- Pivot pin between a balancing arm's lower link and its elbow bracket.
- Datum: the bracket's middle plane, y = 0, along the pin.
- The bracket has two 12 mm cheeks, at y = -70 to -58 and 58 to 70, with 25 mm reamed holes.
- The link's eye sits outside the second cheek, y = 73 to 111. It holds two ball bearings of 25 mm bore, with a 3 mm shim pack on each side.
- The link pushes or pulls with up to 16 kN, square to the pin, centred at y = 92.
- It rocks 40° each way at every lift.
- The pin must come out for service, and must not wander.
- 60 a year.

Because the eye hangs outside the bracket, the pin is a cantilever. It sits loosely in its hole, so the moment still grows inside the cheek: up to the cheek's middle, 16 kN x 28 mm make 448 N m, and a 25 mm pin sees 292 MPa. Mild steel, at 225 MPa in this thickness, would yield. Quenched and tempered 42CrMo4, at about 750 MPa, leaves a factor of 2.6.

The pin is 184 mm long, from the first cheek's outer face to the outer shim pack. It is turned from bar and ground to 24.98 mm, so that it slides through reamed holes and bearing rings by hand.

Both ends have an M10 thread, 21 mm deep, for a screw and a washer wider than the pin. These stop it from wandering and need no head or groove. The threads end well short of the cheek's face, so the most loaded section is solid. A 1 mm chamfer leads each end in.

CAD program (CadQuery, mm):

```python
"""Outer link pin, along z from the first cheek's outer face: z = 0 lies at the brief's y = -70, and z runs toward +y."""

import cadquery as cq

HEAD_IN = 114
PIN_D = 25
PIN_PLAY = 0.02
ELBOW_IN, ELBOW_CHEEK_T = 58, 12
ELBOW_SIDE = ELBOW_IN + ELBOW_CHEEK_T
COARSE = {4: 0.7, 5: 0.8, 6: 1, 8: 1.25, 10: 1.5, 12: 1.75, 16: 2, 20: 2.5}


def tapped(size, thread_depth):
    """A thread of this depth; a blind one is drilled three pitches deeper."""
    pitch = COARSE[size]
    d = round(size - pitch + 0.01, 1)
    depth = thread_depth + 3 * pitch
    return (
        cq.Workplane("XZ")
        .polyline([
            (0, 0),
            (size / 2, 0),
            (size / 2, thread_depth),
            (d / 2, thread_depth),
            (d / 2, depth),
            (0, depth + 0.3 * d),
        ])
        .close()
        .revolve(360, (0, 0), (0, 1))
    )


length = HEAD_IN + ELBOW_SIDE
hole = tapped(10, 21)

pin = (
    cq.Workplane("XY")
    .circle((PIN_D - PIN_PLAY) / 2)
    .extrude(length)
    .faces("<Z or >Z")
    .edges()
    .chamfer(1)
    .cut(hole)
    .cut(hole.mirror("XY").translate((0, 0, length)))
)

result = pin
```
